- Presses a ball bearing's outer ring back against its shoulder, without play, so that an encoder disc on the shaft keeps its gap.
- Datum: bearing axis and the floor of the housing's pocket.
- Outer ring: 11 mm outside, 9.4 mm bore at its face. It stands 0.2 mm above the floor, or 0.08 mm with the narrowest bearing.
- The bearing's inner ring and shield turn or lie inside that 9.4 mm and mustn't be touched. The shield is sunk 0.3 mm below the outer ring's face.
- Two M1.6 threads in the floor at x ±7.5; screw washers 3.4 mm across.
- Pocket: 15.4 mm across, widened to 2.3 mm radius about each thread, 2.7 mm deep.
- The shaft may pull away from the shoulder with 14 N; hold more than that with any bearing.
- Inside a motor, warm and dry. 20,000 a year.

A rigid plate can't suit bearings whose widths differ by 0.12 mm: it either leaves play or strains its screws. So the retainer is itself a spring, blanked flat from 0.5 mm hard stainless strip with no bends to hold.

Its two ears are screwed flat on the pocket's floor. Midway between them, two tabs 3 mm wide reach in to 4.7 mm radius and rest on the ring's face, clear of the shield. Elsewhere the opening is 11.6 mm, so only the tabs touch the bearing. The 1.7 mm wide arms between ears and tabs do the bending, and the tab corners are rounded by 0.35 mm.

I estimate 55 N at 0.2 mm of bend, with about 730 MPa in the arms, to be tested. With the narrowest bearing that becomes 55 × 0.08 / 0.2 = 22 N, still above the 14 N pull. The outline fits the pocket with 0.2 mm of play all round. The screws leave only 0.1 mm in their 1.8 mm holes, so they centre it. A tab can then reach 0.1 mm past the ring's edge, but stays above the sunk shield.

CAD program (CadQuery, mm):

```python
"""Bearing retainer. A leaf spring, drawn unbent: its ears are screwed flat on the pocket's floor, and its tabs press the outer ring onto its shoulder"""

import cadquery as cq

M16_CLEAR = 1.8
REAR_BEARING = (5, 11, 5, 6.9, 9.4)  # 685ZZ, located both ways
RETAINER_T = 0.5
RETAINER_OD, RETAINER_ID, RETAINER_EAR_D, RETAINER_PITCH = 15, 11.6, 4.2, 15
RETAINER_R, RETAINER_TAB_W, RETAINER_TAB_R = 0.8, 3, 0.35
RETAINER_AT = [(RETAINER_PITCH / 2, 0), (-RETAINER_PITCH / 2, 0)]


def retainer_outline():
    ears = cq.Workplane("XY").pushPoints(RETAINER_AT).circle(RETAINER_EAR_D / 2).extrude(RETAINER_T)
    return (
        cq.Workplane("XY")
        .circle(RETAINER_OD / 2)
        .extrude(RETAINER_T)
        .union(ears)
        .edges("|Z")
        .filter(lambda e: abs(e.Center().y) > 1)
        .fillet(RETAINER_R)
    )


def retainer_opening():
    """Clears the bearing but for two tabs, midway between the screws."""
    tabs = (
        cq.Workplane("XY")
        .rarray(1, REAR_BEARING[4] + RETAINER_TAB_W, 1, 2)
        .rect(RETAINER_TAB_W, RETAINER_TAB_W)
        .extrude(RETAINER_T)
        .edges("|Z")
        .fillet(RETAINER_TAB_R)
    )
    return (
        cq.Workplane("XY")
        .circle(RETAINER_ID / 2)
        .extrude(RETAINER_T)
        .cut(tabs)
        .edges("|Z")
        .filter(lambda e: abs(e.Center().y) > RETAINER_ID / 2 - 0.5)
        .fillet(RETAINER_TAB_R)
    )


screw_holes = cq.Workplane("XY").pushPoints(RETAINER_AT).circle(M16_CLEAR / 2).extrude(RETAINER_T)

result = retainer_outline().cut(retainer_opening()).cut(screw_holes)
```
